- Closes one long side of a drone's electronics bay against rain. Other pieces carry the flight loads.
- Datum: the middle of the wall, x along it, z up.
- Two decks, 1.8 mm thick, have their inner faces at z = ±30. Each has round-ended slots 22.4 x 2.2 mm at x = -80, 0 and 80 to locate the wall.
- Hinge blocks limit the wall to x = ±132.5.
- An aerial's 6.35 mm threaded stud passes at x = 13, z = -12. It has one flat, 2.65 mm above its axis, which must stop it turning.
- Button screw heads, 7.6 mm across and 2.2 mm high, stand on the lower deck under the wall at x = ±124.1.
- On the opposite side of the bay the stud's opening vents a barometer, so one pattern serves both sides.
- The joints are bedded in sealant.
- 200 a year.

The wall only has to keep weather out and hold a light aerial, so 2 mm phenolic laminate is enough. It is routed flat, with no tooling to pay for.

It is 264 mm long, just inside the hinge blocks, and 60 mm high between the decks. Three tabs above and three below, each 20 mm wide and 1.8 mm high, end flush with the decks' outer faces. A round cutter can't leave a sharp inside corner, so a 1.1 mm radius relief beside each tab lets the long edge seat. The tab tips have 0.5 mm chamfers to find their slots.

The aerial's hole is a D, 6.5 mm across, whose flat holds the stud while its nut is tightened. Two notches, 9 mm wide and 3 mm high, clear the screw heads by 0.7 mm at the sides and 0.8 mm above. Without them the wall would stand on the screws.

The part in CadQuery (millimetres):

```python
"""Side wall, drawn lying flat: y here is the brief's z, and the thickness runs from z = 0 to z = 2."""

import math
import cadquery as cq

ARM_Z = 730
CORNERS = ((1, -1), (1, 1), (-1, 1), (-1, -1))
LEAD_IN = 0.5
DECK_T = 1.8
DECK_GAP = 60
WALL_T = 2
WALL_PLAY = 0.2
SIDE_WALL_L = 264
TAB_L = 20
SIDE_TABS = (-80, 0, 80)
SCREW_NOTCH = (9, 6, 1.5)  # over the head of a button screw, one of those that hold the drone's legs; the lower half falls below the wall's edge
AERIAL_X, AERIAL_Z = 13, ARM_Z - 12
SMA_D = 6.35
SMA_FLAT = 2.65
SMA_PLAY = 0.15
LEG_X = 130
LEG_Y = 150
LEG_SPLAY = 48
LEG_PCD = 38


def polar(radius, angle, centre=(0, 0)):
    return (centre[0] + radius * math.cos(math.radians(angle)), centre[1] + radius * math.sin(math.radians(angle)))


def turned(point, angle):
    return polar(math.hypot(*point), angle + math.degrees(math.atan2(point[1], point[0])))


def moved(points, by):
    return [(x + by[0], y + by[1]) for x, y in points]


LEG_ANGLES = [math.degrees(math.atan2(j * math.sin(math.radians(LEG_SPLAY)), i * math.cos(math.radians(LEG_SPLAY)))) for i, j in CORNERS]
LEG_FLANGE_HOLES = [polar(LEG_PCD / 2, a) for a in (60, 180, 300)]
LEG_SCREWS = [p for (i, j), a in zip(CORNERS, LEG_ANGLES) for p in moved([turned(h, a) for h in LEG_FLANGE_HOLES], (i * LEG_X, j * LEG_Y))]


def wall_plate(length, tabs, high=DECK_GAP, tab=DECK_T):
    """A wall with tabs above and below; the cutter's relief beside each tab lets it seat."""
    relief = (WALL_T + WALL_PLAY) / 2
    edge = high / 2
    top = edge + tab
    half = cq.Workplane("XY").moveTo(-length / 2, 0).lineTo(-length / 2, edge)
    for t in tabs:
        left, right = t - TAB_L / 2, t + TAB_L / 2
        half = (
            half.lineTo(left - 2 * relief, edge)
            .threePointArc((left - relief, edge - relief), (left, edge))
            .lineTo(left, top - LEAD_IN)
            .lineTo(left + LEAD_IN, top)
            .lineTo(right - LEAD_IN, top)
            .lineTo(right, top - LEAD_IN)
            .lineTo(right, edge)
            .threePointArc((right + relief, edge - relief), (right + 2 * relief, edge))
        )
    half = half.lineTo(length / 2, edge).lineTo(length / 2, 0).close().extrude(WALL_T)
    return half.mirror("XZ", union=True)


def sma_section(play=0):
    radius = (SMA_D + play) / 2
    flat = SMA_FLAT + play / 2
    half_chord = math.sqrt(radius**2 - flat**2)
    return cq.Workplane("XY").moveTo(-half_chord, flat).threePointArc((0, -radius), (half_chord, flat)).close()


# on the far side it vents the barometer
aerial_hole = sma_section(SMA_PLAY).extrude(WALL_T).translate((AERIAL_X, AERIAL_Z - ARM_Z, 0))

notch_x = max(LEG_SCREWS, key=lambda at: abs(at[1]))[0]
notch = cq.Sketch().rect(*SCREW_NOTCH[:2]).vertices().fillet(SCREW_NOTCH[2])
notches = (
    cq.Workplane("XY")
    .pushPoints([(-notch_x, -DECK_GAP / 2), (notch_x, -DECK_GAP / 2)])
    .placeSketch(notch)
    .extrude(WALL_T)
)

result = wall_plate(SIDE_WALL_L, SIDE_TABS).cut(aerial_hole).cut(notches)
```
